- Job: keep an energy chain on its circle while a steered wheel unit turns under a heavy carrier's deck.
- Datum: the steering axis and the top of the steel pad on which the chain lies.
- Chain: 60 wide and 34 high, lying on its side. Its outer run has its middle at radius 430.
- The chain's loop travels from about 29° to 117° as the unit steers, and peels on and off the outer circle there.
- The chain's fixed end bracket sits at 20° and ends at about 23°.
- An oil tube crosses at 95°, its underside 45 above the pad; its clamp begins at radius 485.
- Load: only the chain's light outward push. Indoors, dry.
- 80 a year.

The chain's outer side runs at 430 + 30 = 460, so the guide is an arc of 462 inner radius, which leaves 2 mm for the links.

It spans 101°, from 27° to 128°. That begins just past the fixed bracket and covers the loop's whole travel with some 10° to spare at the far end.

Height is 30: most of the chain's 34, and 15 below the oil tube. At 4 thick the outside is at 466, well inside the clamp.

A strip of S235 about 818 long is laser-cut and rolled. Milling such an arc from plate would waste nearly all of it, and the push is too small to need a stronger steel. The strip stands on edge and is welded to the pad from outside only: a 3 mm fillet on the inside would more than fill the links' 2 mm.

CAD program (CadQuery, mm):

```python
"""Chain guide. Drawn from 0° to 101°; on the pad it is turned by 27° about the steering axis."""

import cadquery as cq

SKIN_T = 4
CHAIN = (60, 34)
CHAIN_IN = 200
CHAIN_BEND = 115
CHAIN_OUT = CHAIN_IN + 2 * CHAIN_BEND
GUIDE_R, GUIDE_ARC, CHAIN_WALL_H = CHAIN_OUT + CHAIN[0] / 2 + 2, (27, 128), 30


def rolled_strip(radius, arc, height):
    """It stands on z = 0 and starts on +x; the radius is its inner one."""
    return (
        cq.Workplane("XZ")
        .moveTo(radius, 0)
        .rect(SKIN_T, height, centered=False)
        .revolve(arc, (0, 0, 0), (0, 1, 0))
    )


GUIDE_STRIP = (GUIDE_R, GUIDE_ARC[1] - GUIDE_ARC[0], CHAIN_WALL_H)

result = rolled_strip(*GUIDE_STRIP)
```
